The chest support of a patient lift tilts on the end of its lifting arm. This part is the axis between them.

Datum is the arm's middle plane. The support has two cheeks, each 5 mm thick, with their inner faces 35 mm out and bores reamed to 20 mm. Between them is the arm's boss, with a PTFE-lined bush of 20.03 mm bore at each end; each bush runs from 18.2 to 34.7 mm out. The support swings through 50 degrees at about 3 degrees a second.

Take 5.2 kN across the axis: 4 kN from the tilt drive and the 120 kg person. It must go in from one side on final assembly, come out for service and never work loose. Bathrooms are damp. 500 are needed yearly.

The bores fix the shank at 20 mm; I grind it to 19.97 mm so that it slides in and runs well in the lined bushes. Each bush takes 2.6 kN over 15 mm of length, or 8.7 MPa.

Between the middle of a bush and the middle of its cheek there are about 11 mm, so the bending moment is 29 N m. Even where the end is hollowed by its thread, that gives only about 38 MPa.

C45 is turned, induction hardened and ground, because a soft shank would wear against the bushes. A small round relief under the head gives the grinding wheel room to run out. Blackening adds light protection without thickness that would upset the fit.

A 28 mm head stops it on one side. The far end has an M8 thread, 18 mm deep, for a screw and washer. The shank is 80.6 mm long against 80 mm over the cheeks, so tightening the screw doesn't clamp them. It does leave the pin free to spin with the screw, which has a locking patch. A fully round head would offer no hold, and the screw couldn't be reliably tightened, nor undone for service. So the head has two flats, milled 24 mm apart, for a spanner; they still leave it 2 mm of shoulder beyond the bore.

CAD program (CadQuery, mm):

```python
"""Tilt pivot pin. Z runs along the axis from under the head, at one cheek's outer face; the arm's middle plane is at Z = 40."""

import math
import cadquery as cq

PLATE = 5
PLAY = 0.3  # end play on each side of a pivot
LEAD_IN = 0.5
PIVOT_THREAD = (8, 18)
PIVOT_D = 20
PIN_HEAD = 3
HEAD_FLATS = 24  # across the head, for the spanner that holds the pin while its screw is turned
PIN_RELIEF = 0.5
ARM_TUBE = 50
ARM_HALF = ARM_TUBE / 2 + PLATE
CHEEK_Y = ARM_HALF + 5


def tand(angle):
    return math.tan(math.radians(angle))


PITCH = {3: 0.5, 4: 0.7, 5: 0.8, 6: 1, 8: 1.25, 12: 1.75}


def tapped(size, depth, top):
    """A blind tapped hole: the thread, the drilled run-out under it and the drill's point."""
    core, deep = {4: 3.3, 5: 4.2, 6: 5, 8: 6.8}[size] / 2, depth + 3 * PITCH[size]
    return (
        cq.Workplane("XZ", origin=(0, 0, top))
        .polyline([(0, 0), (size / 2, 0), (size / 2, -depth), (core, -depth), (core, -deep), (0, -deep - core / tand(59))])
        .close()
        .revolve(360, (0, 0), (0, 1))
    )


HEAD_W = 2 * (CHEEK_Y + PLATE)


def pin_body(grip):
    """With a round relief under the head, for the grinding wheel."""
    r = PIVOT_D / 2 - 0.015
    return (
        cq.Workplane("XZ")
        .moveTo(0, -PIN_HEAD)
        .lineTo(14 - LEAD_IN, -PIN_HEAD)
        .lineTo(14, LEAD_IN - PIN_HEAD)
        .lineTo(14, 0)
        .lineTo(r, 0)
        .threePointArc((r - PIN_RELIEF, PIN_RELIEF), (r, 2 * PIN_RELIEF))
        .lineTo(r, grip - 1)
        .lineTo(r - 0.6, grip)
        .lineTo(0, grip)
        .close()
        .revolve(360, (0, 0), (0, 1))
    )


grip = HEAD_W + 2 * PLAY

flats = (
    cq.Workplane("XY")
    .pushPoints([(0, side * (HEAD_FLATS + PIVOT_D) / 2) for side in (-1, 1)])
    .box(2 * PIVOT_D, PIVOT_D, 3 * PIN_HEAD)
)

result = pin_body(grip).cut(tapped(*PIVOT_THREAD, grip)).cut(flats)
```
